This holder takes four AA cells (13.5–14.5 × 49.2–50.5 mm) out of a flashlight's grip in one go. Datum: grip axis; z up from the foot, x toward the beam.

- Tube: oval, end centres at y ±10.5, radius 14 at z 7, 12.8 at z 120. Inward: a key at the back to x −10.2, 3.4 wide; a valve tip at the front to x 11.6; front ribs at y ±8.5 from x 7.7, 3.2 wide.
- Door carries it at z 7.8, with pockets 1.5 deep for the rivets' heads. Open, door and seal reach in to y −20.3.
- Cells: columns at y ±8.5, opposite ways up. A riveted strap (2 mm rivets, y ±8.5) joins them below; 5.5 mm terminals pass through the top. Cell springs are 5 long when fitted.
- Seats round the housing's contacts: z 126, radius 5, y ±8.5.
- Catalyst pellet: 5 × 3, on top.

A cell's flat end mustn't touch a plus contact. Falls: 7 m. 10,000 a year.

Cells should go in from the side, by hand, and stay in. I mould an open-fronted frame in PC-ABS, which is tough and springy enough for snap lips.

Each bay is 14.6 mm wide, for the fattest cell. A 12 mm lip beside each cell narrows the opening to about 13.8 mm. Windows behind the lips free the 1.6 mm side walls to flex, and let a finger push the cells out. The thinnest cells can slip past the lips; in the tube its ribs hold them.

Floor and roof, 2.2 mm thick, guide the frame. They are notched for key, valve tip and ribs, so it enters only one way round.

In a fall, ribs at the minus ends stop the cells 4.3 mm from the spring's base, before the spring is crushed. At the plus ends, ribs stand 0.5 mm proud of the contact, so a reversed cell's flat end can't touch it. Shrouds round the terminals end 0.6 mm below the housing's seats and land there in a head-first fall.

CAD program (FreeCAD, mm):

```python
"""Carrier."""

from math import radians, tan

import FreeCAD as App
import Part
from FreeCAD import Vector

SPAN = 10.5
TUBE_R = 14
TUBE_Z = 7.1
CORE_DRAFT = 0.6
PLUG_TOP = 7.8
SEAL_R = 13.6
COLUMN = 8.5
CELL_L = 50.3
BAY, CARRIER_WALL, CARRIER_PLATE, CARRIER_FRONT, CARRIER_END = 14.6, 1.6, 2.2, 6.5, 19
LIP, LIP_AT, LIP_L, WINDOW_L = 0.9, 3.6, 12, 36
KEY_W, KEY_X = 2, 11.2
CELL_RIB_X = 7.7
STRAP_T = 0.3
RIVET_HOLE = 2.1
SPRING_L = 5
NOSE_H = 1.2
TERMINAL_D, TERMINAL_L, TERMINAL_HEAD, TERMINAL_FLANGE = 5.5, 2.3, 7, 0.6
PLUS_RECESS, SHROUD_R, PELLET_D, PELLET_H, PELLET_X = 0.5, 5, 5, 3, 6.5
STUD_FLANGE = 1
KNURL_FIT = 0.03  # of the terminals, under their knurls
BAY_Z = PLUG_TOP + CARRIER_PLATE
STRAP_Z = BAY_Z + STRAP_T
CELL_Z = {-COLUMN: STRAP_Z + SPRING_L, COLUMN: STRAP_Z + NOSE_H}  # the first column stands plus up on a spring, the second plus down on a rivet
BAY_TOP = CELL_Z[-COLUMN] + 2 * CELL_L + NOSE_H + TERMINAL_FLANGE
CARRIER_TOP = BAY_TOP + CARRIER_PLATE
LIP_Z = [(BAY_Z + BAY_TOP + k * CELL_L) / 2 for k in (-1, 1)]
STUD_Z = BAY_TOP + TERMINAL_L + SPRING_L + STUD_FLANGE


def slope(degrees):
    return tan(radians(degrees))


def polygon_face(points):
    return Part.Face(Part.makePolygon([*points, points[0]]))


def prism(outline, z, height):
    """An outline in x and y, raised from z."""
    return polygon_face([Vector(x, y, z) for x, y in outline]).extrude(Vector(0, 0, height))


def upright(profile, y):
    """The face of a profile in x and z."""
    return polygon_face([Vector(x, y, z) for x, z in profile])


def ring(profile, position):
    """A profile in radius and height, turned round the z axis."""
    return upright(profile, 0).revolve(Vector(0, 0, 0), Vector(0, 0, 1), 360).translated(position)


def both_sides(shape):
    return shape.fuse(shape.mirror(Vector(0, 0, 0), Vector(0, 1, 0)))


def drafted(width, height, length):
    """A block along x, centred in y and z, which narrows by half a degree."""
    w, h, inset = width / 2, height / 2, length * slope(0.5)
    block = Part.makeWedge(-h, 0, -w, inset - w, inset - h, h, length, w, w - inset, h - inset)
    # the wedge narrows along its y: turn y to x, z to y and x to z
    return block.rotated(Vector(0, 0, 0), Vector(1, 1, 1), 240)


def oval(*profile):
    """A profile, drawn out to the grip's oval."""
    side = upright(profile, SPAN)
    end = side.revolve(Vector(0, SPAN, 0), Vector(0, 0, 1), 180)
    flank = side.extrude(Vector(0, -2 * SPAN, 0))
    half = end.fuse(flank)
    return half.fuse(half.rotated(Vector(0, 0, 0), Vector(0, 0, 1), 180)).removeSplitter()


def tube_r(z):
    return TUBE_R - (z - TUBE_Z) * slope(CORE_DRAFT)


def bay_room():
    """Both bays of the carrier, open to the front."""
    room = drafted(2 * COLUMN + BAY + 0.4, BAY_TOP - BAY_Z + 0.27, 15.5 + BAY / 2)
    room = room.rotated(Vector(0, 0, 0), Vector(0, 0, 1), 180)
    return room.translated(Vector(15.5, 0, (BAY_Z + BAY_TOP) / 2))


def at_lips(outline, length):
    """An outline raised to a length at each lip, on both sides."""
    low, high = [both_sides(prism(outline, z - length / 2, length)) for z in LIP_Z]
    return low.fuse(high)


def lip_rooms():
    """The hollow behind each lip, which is moulded through its window."""
    wall = COLUMN + BAY / 2
    return at_lips([(-TUBE_R, COLUMN), (LIP_AT, COLUMN), (LIP_AT, wall - LIP), (1, wall + 0.1), (-TUBE_R, wall + 0.25)], LIP_L + 1)


def make_carrier():
    """Two bays for two AA cells each, which snap in from the front behind sprung lips"""
    wall, back, front = COLUMN + BAY / 2, -BAY / 2 - CARRIER_WALL, CARRIER_FRONT
    side, rib_at = wall + CARRIER_WALL, TERMINAL_HEAD / 2 + 0.85
    carrier = both_sides(
        prism([(back, 0), (front, 0), (front, side + 0.1), (0, side + 0.2), (back, side)], PLUG_TOP, CARRIER_TOP - PLUG_TOP)
    )
    # floor and roof guide it in the tube
    for outer, inner, way in ((PLUG_TOP, BAY_Z, 1), (CARRIER_TOP, BAY_TOP, -1)):
        plate = upright(
            [(-TUBE_R, outer), (TUBE_R, outer), (TUBE_R, inner + way * 0.1), (0, inner + way * 0.3), (-TUBE_R, inner + way * 0.1)],
            -CARRIER_END,
        ).extrude(Vector(0, 2 * CARRIER_END, 0))
        carrier = carrier.fuse(plate)
    carrier = carrier.removeSplitter().common(
        oval((0, PLUG_TOP), (SEAL_R - 1, PLUG_TOP), (tube_r(BAY_Z) - 0.3, BAY_Z - 0.8), (tube_r(CARRIER_TOP) - 0.3, CARRIER_TOP), (0, CARRIER_TOP))
    )
    # trimmed to pass the open door, and notched for the key, the vent valve's stem and the tube's ribs
    notch = [(TUBE_R, COLUMN - KEY_W - 0.2), (CELL_RIB_X - 0.4, COLUMN - KEY_W), (CELL_RIB_X - 0.4, COLUMN + KEY_W), (TUBE_R, COLUMN + KEY_W + 0.2)]
    half = [(1.4 - KEY_X, 0), (KEY_X, 0), (KEY_X, KEY_W), (TUBE_R, KEY_W + 0.2), *notch, (TUBE_R, CARRIER_END - 0.5), (0, CARRIER_END), (-TUBE_R, CARRIER_END - 0.5), (-TUBE_R, KEY_W + 0.2), (1.4 - KEY_X, KEY_W)]
    trim = both_sides(prism(half, 0, CARRIER_TOP)).removeSplitter()
    carrier = carrier.common(trim).cut(bay_room()).removeSplitter()

    # The web between the bays, and ribs at their ends. At a plus end they stand proud of the contact, so that a cell's flat end can't reach it;
    # at a minus end they stop the cells in a fall, before the spring closes.
    plus, minus = NOSE_H + PLUS_RECESS, SPRING_L - 0.7
    top, foot = BAY_TOP - TERMINAL_FLANGE, STRAP_Z
    ribs = [(0, 2 * COLUMN - BAY, BAY_Z + 2.5, BAY_TOP + 1), (-COLUMN - rib_at, 1.5, BAY_Z - 1, foot + minus), (COLUMN + rib_at, 1.5, BAY_Z - 1, foot + plus),
            *((y + k * rib_at, 1.5, top - height, BAY_TOP + 1) for y, height in ((-COLUMN, plus), (COLUMN, minus)) for k in (-1, 1))]
    for y, width, low, high in ribs:
        rib = drafted(width, high - low, BAY / 2 + front - 1)
        carrier = carrier.fuse(rib.translated(Vector(-BAY / 2, y, (low + high) / 2)))
    carrier = carrier.removeSplitter()

    # lips; the windows behind them free the side walls to spring, and let a finger push the cells out
    lips = at_lips([(1, wall - LIP), (LIP_AT + 0.4, wall - LIP), (front, wall + 0.3), (1, wall + 0.3)], LIP_L)
    carrier = carrier.fuse(lips).cut(lip_rooms())
    for y in (wall - 5.4, 5.4 - wall):
        for z in LIP_Z:
            window = Part.makeBox(2 * CARRIER_WALL, 11, WINDOW_L, Vector(-BAY / 2 - 2 * CARRIER_WALL, y - 11 / 2, z - WINDOW_L / 2))
            corners = [edge for edge in window.Edges if abs(edge.tangentAt(edge.FirstParameter).x) > 0.9]
            carrier = carrier.cut(window.makeFillet(1, corners))
    carrier = carrier.removeSplitter()

    # plus and minus, at the ends of each bay
    ends = (BAY_Z + 7, BAY_TOP - 7)
    for y in (-COLUMN, COLUMN):
        for z in ends:
            bar = Part.makeBox(0.4, 5, 1, Vector(-BAY / 2 - 0.4, y - 2.5, z - 0.5))
            carrier = carrier.cut(bar)
    for y, z in zip((COLUMN, -COLUMN), ends):
        stroke = Part.makeBox(0.4, 1, 5, Vector(-BAY / 2 - 0.4, y - 0.5, z - 2.5))
        carrier = carrier.cut(stroke)

    # shrouds of the terminals, which land on the seats round the housing's contacts in a head-first fall, and the cup of the catalyst
    columns = [(0, COLUMN), (0, -COLUMN)]
    shroud_h = STUD_Z - 0.6 - CARRIER_TOP
    for x, y in columns:
        shroud = ring(
            [(SHROUD_R - 1.3, 0), (SHROUD_R + 0.1, 0), (SHROUD_R, shroud_h), (SHROUD_R - 1.2, shroud_h)],
            Vector(x, y, CARRIER_TOP),
        )
        terminal_hole = Part.makeCylinder(
            (TERMINAL_D - KNURL_FIT) / 2, CARRIER_PLATE + 0.1, Vector(x, y, CARRIER_TOP), Vector(0, 0, -1)
        )
        carrier = carrier.fuse(shroud).cut(terminal_hole)
    cup = ring(
        [(PELLET_D / 2 - 0.05, 0), (PELLET_D / 2 + 1.3, 0), (PELLET_D / 2 + 1.2, PELLET_H), (PELLET_D / 2 - 0.05, PELLET_H)],
        Vector(PELLET_X, 0, CARRIER_TOP),
    )
    carrier = carrier.fuse(cup)
    for x, y in columns:
        rivet_hole = Part.makeCylinder(RIVET_HOLE / 2, CARRIER_PLATE + 0.1, Vector(x, y, PLUG_TOP))
        carrier = carrier.cut(rivet_hole)
    return carrier.removeSplitter()


result = make_carrier()
Part.show(result)
```
